A toothed belt drives this short shaft, which turns the wave generator of the reducer that tilts a robot's hand. Taking the wave generator's face on the belt side as zero and the belt side as positive, the parts on it are the wave generator (Ø14 bore, from −12 to 0), a locating ball bearing of 15 × 28 × 7 from +4 to +11, a pulley with a Ø14 bore from +14 to +31, held by an M4 set screw of its own, and a floating ball bearing of 10 × 22 × 6 from −24 to −18; wave generator and pulley have keyways for 5 mm keys. A bore ends at −25 and a cover at +32.8. The torque is up to 2.3 N m at up to 3,300 rpm, the belt pulls sideways with about 200 N, and 150 shafts are needed a year.

The bores of the bought parts set the diameters. Strength does not: 200 N at the pulley's middle, 15 mm from the locating bearing's, bends the Ø15 seat there with about 9 MPa. I still take tempered 42CrMo4 bar, for firm bearing seats and key flanks without hardening afterwards, so after turning there are only the two bearing seats to grind, as m5 leaves them 8 and 6 µm, and two keyseats to mill.

One collar of Ø17, 4 mm thick, does most of the locating. The wave generator stands against one side of it and the bearing against the other, and a circlip outside each keeps it there. So the 15 mm bearing fixes the shaft both ways, and the 10 mm one may float in its bore.

The steps fall toward both ends, Ø15 to Ø14 and Ø14 to Ø10, so every part goes on from its own end. The keyseats are 10 long and 3 deep, in line with each other, and need one setting. The shaft is 55 long and ends 1.8 mm short of the cover.

The part in build123d (millimetres):

```python
"""J5 input shaft, along z. The wave generator's face on the belt side is at z = 80, and the belt side is toward +z."""

import math
from typing import NamedTuple
from build123d import *

PITCH = {3: 0.5, 4: 0.7, 5: 0.8, 6: 1, 8: 1.25, 10: 1.5, 12: 1.75, 16: 2}
CLEARANCE = {3: 3.4, 4: 4.5, 5: 5.5, 6: 6.6, 8: 9, 10: 11, 12: 13.5, 16: 17.5}
COUNTERBORE = {4: 8, 5: 9.5, 6: 11, 8: 14, 10: 17.5, 12: 20, 16: 26}
WASHER = {10: (10.5, 20, 2), 12: (13, 24, 2.5)}  # ISO 7089: bore, outside, thickness
LEAD_IN = 0.6  # chamfer of bores and spigots
SLIP = 0.02
FLIP = Rot(180, 0, 0)


def polar(radius, angle):
    return radius * math.cos(math.radians(angle)), radius * math.sin(math.radians(angle))


def circle(d, count, start=0):
    return tuple(polar(d / 2, start + 360 * k / count) for k in range(count))


class Holes(NamedTuple):
    """Like holes along the z of a frame, from the face z to the level `to`.
    kind: drill, flat (flat bottom), ream, tap (blind), through (tapped through) or bore (a seat with a lead-in)."""
    kind: str
    d: float
    at: list
    z: float
    to: float
    frame: Location = Location()

    @property
    def depth(self):
        return abs(self.z - self.to)

    def places(self):
        return [self.frame * Pos(x, y, self.z) * (FLIP if self.to > self.z else Location()) for x, y in self.at]

    def from_behind(self):
        return self._replace(z=self.to, to=self.z)

    def threads(self):
        return [{"male": False, "d": self.d, "pitch": PITCH[self.d], "from": p.position, "to": (p * Pos(0, 0, -self.depth)).position} for p in self.places()]


class Bolts(NamedTuple):
    """Socket screws along z: their heads, or the washers under them, bear at `head`, and their thread takes hold at `joint`."""
    size: int
    length: int
    at: list
    head: float
    joint: float
    washer: bool = False

    @property
    def way(self):
        return 1 if self.head > self.joint else -1

    @property
    def lift(self):
        return WASHER[self.size][2] if self.washer else 0

    def clear(self, frame=Location(), to=None):
        return Holes("drill", CLEARANCE[self.size], self.at, self.head, self.joint if to is None else to, frame)

    def seat(self, face, frame=Location()):
        return Holes("flat", WASHER[self.size][1] + 1 if self.washer else COUNTERBORE[self.size], self.at, face, self.head, frame)

    def tapped(self, frame=Location(), through=None):
        end = self.head - self.way * math.ceil(self.length - self.lift + 1.5 * PITCH[self.size])
        return Holes("tap" if through is None else "through", self.size, self.at, self.joint, end if through is None else through, frame)


class Circlip(NamedTuple):
    """A retaining ring on a shaft (DIN 471) or in a bore (DIN 472), standing on z."""
    seat: int
    groove: float
    thick: float
    z: float

    @property
    def span(self):
        """Of its groove."""
        return self.z - 0.05, self.z + self.thick + 0.05


class Ring(NamedTuple):
    """A ball bearing or a shaft seal, standing on z."""
    bore: float
    outside: float
    width: float
    z: float

    @property
    def top(self):
        return self.z + self.width

    @property
    def seat(self):
        """The radius of its shaft: k5 to m5."""
        return self.bore / 2 + (0.006 if self.bore > 10 else 0.005)

    @property
    def housing(self):
        """The diameter of its bore: K7."""
        return self.outside - 0.01

    @property
    def sliding(self):
        """The diameter of a bore that it slides in: G6."""
        return self.outside + SLIP


class Servo(NamedTuple):
    """A brake servomotor: flange face at z = 0, shaft toward -z; stator, brake and encoder are lengths."""
    size: int
    bolts: Bolts
    pilot: tuple
    shaft: tuple
    stator: int
    brake: int
    encoder: int
    plug: tuple
    end_tap: int = 0
    rear_sockets: bool = False

    @property
    def shoulder(self):
        return self.pilot[1] + 2

    def sockets(self):
        """Where the power plug and the encoder plug sit; each cable leaves along x."""
        if self.rear_sockets:
            return [Pos(0, way * 0.18 * self.size, self.stator + self.brake + self.encoder + 2) for way in (1, -1)]
        levels = (self.stator + self.brake / 2, self.stator + self.brake + self.encoder / 2)
        return [Pos(self.size / 2 + 3, way * 0.14 * self.size, z) * Rot(0, 90, 0) for way, z in zip((1, -1), levels)]


SMALL_PLUG = (12, 16, 18, 5)
J5_SERVO = Servo(60, Bolts(4, 12, circle(70, 4, 45), 7, 0), (50, 3), (14, 30), 78, 30, 20, SMALL_PLUG, rear_sockets=True)
J5_BEARING = Ring(15, 28, 7, 84)
J5_PILOT_BEARING = Ring(10, 22, 6, 56)
J5_CAM = (68, 80)
CAM_CLIP = Circlip(14, 13.4, 1, J5_CAM[0] - 1)
SHAFT_CLIP = Circlip(15, 14.3, 1, J5_BEARING.top)
PULLEY_WIDTH = 17
PULLEY_LEVEL = 94
SHAFT_KEY, SHAFT_KEYS, KEY_FLOOR = (10, 5, 5), (sum(J5_CAM) / 2, PULLEY_LEVEL + PULLEY_WIDTH / 2), 4
J5_SHAFT_D = J5_SERVO.shaft[0]
J5_SHAFT_SECTION = [
    (0, J5_PILOT_BEARING.z), (J5_PILOT_BEARING.seat, J5_PILOT_BEARING.z, LEAD_IN), (J5_PILOT_BEARING.seat, J5_PILOT_BEARING.top), (J5_SHAFT_D / 2 - 0.01, J5_PILOT_BEARING.top, LEAD_IN),
    (J5_SHAFT_D / 2 - 0.01, J5_CAM[1]), (J5_BEARING.bore / 2 + 1, J5_CAM[1]), (J5_BEARING.bore / 2 + 1, J5_BEARING.z),
    (J5_BEARING.seat, J5_BEARING.z), (J5_BEARING.seat, PULLEY_LEVEL), (J5_SHAFT_D / 2 - 0.01, PULLEY_LEVEL), (J5_SHAFT_D / 2 - 0.01, PULLEY_LEVEL + PULLEY_WIDTH, LEAD_IN), (0, PULLEY_LEVEL + PULLEY_WIDTH)]


def chamfered(points):
    """The corners of a section, with each third number turned into a chamfer."""
    out = []
    for before, corner, after in zip(points[-1:] + points[:-1], points, points[1:] + points[:1]):
        if len(corner) == 2:
            out.append(corner)
            continue
        for other in (before, after):
            share = corner[2] / math.dist(corner[:2], other[:2])
            out.append(tuple(c + (o - c) * share for c, o in zip(corner[:2], other[:2])))
    return out


def rounded(points):
    """A polygon; a third number is the radius of that corner."""
    flat = [p[:2] for p in points]
    area = sum(a[0] * b[1] - a[1] * b[0] for a, b in zip(flat, flat[1:] + flat[:1]))
    with BuildSketch() as sketch:
        Polygon(*(flat if area > 0 else flat[::-1]), align=None)
        for x, y, radius in (p for p in points if len(p) == 3):
            fillet(sketch.vertices().sort_by_distance((x, y, 0))[0], radius)
    return sketch.sketch


def turned(points):
    return Plane.XZ * rounded(chamfered(points))


def band(inner, outer, z0, z1):
    return turned([(inner, z0), (outer, z0), (outer, z1), (inner, z1)])


with BuildPart() as shaft:
    revolve(turned(J5_SHAFT_SECTION), Axis.Z)
    for clip in (CAM_CLIP, SHAFT_CLIP):
        revolve(band(clip.groove / 2, clip.seat, *clip.span), Axis.Z, mode=Mode.SUBTRACT)
    with BuildSketch(Plane.YZ.offset(KEY_FLOOR)):
        with Locations(*((0, z) for z in SHAFT_KEYS)):
            SlotOverall(*SHAFT_KEY[:2], rotation=90)
    extrude(amount=SHAFT_KEY[2], mode=Mode.SUBTRACT)

result = shaft.part
```
